In a drone's landing gear this piece passes a crank's push to the leg, and 400 are needed a year. It runs on an 8.95 mm journal at the crank and a 7.95 mm pin at the leg, parallel and 45.8 mm apart, with 3.2 mm between the shoulders at the crank; as the crank turns through 170 degrees, it folds back flat across the crank's face. A hard landing pushes it end to end with 2 kN, in dust and dry weather.

The piece is a strut in a 3.2 mm gap that must lie flat on the crank, so a flat bar with two eyes does it. It is laser-cut from 3 mm 6061-T6 sheet, and the eyes are reamed to 9.04 and 8.04 mm. Hard anodising 0.04 mm thick, against wear in the dust, then builds up every face by 0.02 mm. That makes the bar 3.04 mm thick, which leaves 0.16 mm of side play, and the eyes 9 and 8 mm, for 0.05 mm of running play on their journals.

Between the eyes the bar is 8 mm wide: 2 kN on 8 x 3.04 mm is 82 MPa. Buckling sideways sets the reserve. With pinned ends, Euler's π² x 69,000 x 18.7 / 45.8² gives about 6.1 kN, but that is 250 MPa, too near the yield of 276 MPa for his formula to hold. Johnson's, for short struts, gives 276 x (1 - 276 / (4 x 250)) = 200 MPa, or about 4.9 kN, 2.4 times the load. The ends are 15 mm round, which leaves 3 mm of metal about the larger eye, and blends of radius 6 join them to the waist.

The model, in build123d:

```python
"""Link."""

import functools
import math
from build123d import *

SERVO = (145, 428)
LEG_PIVOT = (106, 408)
CRANK = 13.5
OVER_CENTRE = 4
LINK_T, LINK_W, LINK_WAIST, KNEE_HOLE, LINK_HOLE = 3.04, 15, 8, 9, 8
LEG_LEAN = 31
LEG_OFFSET = 10
HOLDER_PIN_X = 28


def polar(radius, angle, origin=(0, 0)):
    return origin[0] + radius * math.cos(math.radians(angle)), origin[1] + radius * math.sin(math.radians(angle))


def heading(a, b):
    return math.degrees(math.atan2(b[1] - a[1], b[0] - a[0]))


def on_leg(along, out):
    """The (x, z) of a point of the right leg."""
    return polar(out - LEG_OFFSET, LEG_LEAN, polar(along, LEG_LEAN - 90, LEG_PIVOT))


LINK_PIN = on_leg(HOLDER_PIN_X, 0)
CRANK_DOWN = heading(SERVO, LINK_PIN) % 360 + OVER_CENTRE
KNEE = polar(CRANK, CRANK_DOWN, SERVO)
LINK_L = math.dist(KNEE, LINK_PIN)


def round_corners(sketch, radius, where=lambda v: True):
    fillet([v for v in sketch.vertices() if where(v)], radius)


LINK_EYES = ((0, KNEE_HOLE), (LINK_L, LINK_HOLE))


@functools.cache
def link_outline():
    with BuildSketch() as outline:
        Rectangle(LINK_L, LINK_WAIST, align=(Align.MIN, Align.CENTER))
        with Locations((0, 0), (LINK_L, 0)):
            Circle(LINK_W / 2)
        round_corners(outline, 6, lambda v: abs(abs(v.Y) - LINK_WAIST / 2) < 0.01)
        for x, diameter in LINK_EYES:
            with Locations((x, 0)):
                Circle(diameter / 2, mode=Mode.SUBTRACT)
    return outline.sketch


outline = link_outline()
thickness = LINK_T
centred = True

with BuildPart() as part:
    extrude(outline, amount=thickness / 2 if centred else thickness, dir=(0, 0, 1), both=centred)

result = part.part
```
